A potentiometer gives a coarse reading of a gimbal's angle, and this gear turns its shaft at half the speed of an 18-tooth steel pinion of module 0.5, 13.5 mm away. Take the end of the potentiometer's bush as zero: its 2.98 mm shaft runs out to 6.8 mm and has a flat 1 mm from its centre. The pinion's teeth span 1.8 to 9.5 mm. The housing wall leaves a radius of 9.9 mm round the shaft. The gear turns up to 166° each way, slowly, with almost no torque, in vacuum down to −70 °C, with PFPE vacuum grease on the teeth. It must be fitted, and set to the nearest tooth, before the housing is closed; the reading is trimmed afterwards, by turning the potentiometer's body from outside, up to 8° each way. The yearly need is 40.

Half speed on 13.5 mm centres gives 36 teeth. The tip circle is then 19 mm, 0.4 mm clear of the wall. A tooth is 10°, so the nearest one leaves at most 5° to trim, within the 8°.

With hardly any torque, the gear need not be steel. I use 7075-T6, black anodised: it is light, and the hard oxide is unlike the steel pinion, so with the grease between them the two do not gall. A 3 mm face from 3.8 to 6.8 mm ends level with the shaft and lies wholly within the pinion's teeth.

An 8 mm hub fills the space toward the bush and stops 0.3 mm short of it, so nothing rubs. It has 2.5 mm of wall for an M2 set screw, 2 mm from the bush, which bears on the shaft's flat. A pin would need the shaft drilled through, and a potentiometer's shaft is best left alone. The blank is turned with its 3 mm bore, hobbed, and tapped.

The part in CadQuery (millimetres):

```python
"""Potentiometer gear. Z runs out along the shaft, and the end of the bush is at Z = -8.3."""

import math
import cadquery as cq


def polar(r, angle):
    return (r * math.cos(math.radians(angle)), r * math.sin(math.radians(angle)))


LEAD_IN = 0.3
COARSE = 0.5
POT_TEETH = 36
THINNING = 0.03
POT_FACE = (-4.5, -1.5)
POT_HUB_D, POT_HUB_END, POT_SCREW = 8, -8, -6.3
SMALL_SHAFT = 3


def involute_gear(module, teeth, z):
    """20 degree involute teeth, the first on +X."""
    pitch = module * teeth / 2
    base, root, tip = pitch * math.cos(math.radians(20)), pitch - 1.25 * module, pitch + module

    def roll(r):
        a = math.acos(base / r)
        return math.degrees(math.tan(a) - a)

    def half(r):
        return 90 / teeth - math.degrees(THINNING / 2 / pitch) + roll(pitch) - roll(max(r, base))

    low = max(base, root)
    mid = (low + tip) / 2
    step = 360 / teeth
    outline = cq.Workplane("XY", origin=(0, 0, z)).moveTo(*polar(root, -half(low)))
    for i in range(teeth):
        a = i * step
        outline = (
            outline.lineTo(*polar(low, a - half(low)))
            .threePointArc(polar(mid, a - half(mid)), polar(tip, a - half(tip)))
            .threePointArc(polar(tip, a), polar(tip, a + half(tip)))
            .threePointArc(polar(mid, a + half(mid)), polar(low, a + half(low)))
            .lineTo(*polar(root, a + half(low)))
            .threePointArc(polar(root, a + step / 2), polar(root, a + step - half(low)))
        )
    return outline.close()


# A spur gear with a hub on one side and a bore chamfered at both ends.
gear = involute_gear(COARSE, POT_TEETH, POT_FACE[0]).extrude(POT_FACE[1] - POT_FACE[0])
hub = (
    cq.Workplane("XY", origin=(0, 0, POT_HUB_END))
    .circle(POT_HUB_D / 2)
    .extrude(POT_FACE[1] - POT_HUB_END)
)
part = (
    gear.union(hub)
    .faces(">Z")
    .workplane(origin=(0, 0, 0))
    .hole(SMALL_SHAFT)
    .edges(cq.selectors.RadiusNthSelector(0))
    .chamfer(LEAD_IN)
)

screw_hole = cq.Workplane("YZ").center(0, POT_SCREW).circle(2 / 2).extrude(POT_HUB_D)

result = part.cut(screw_hole)
```
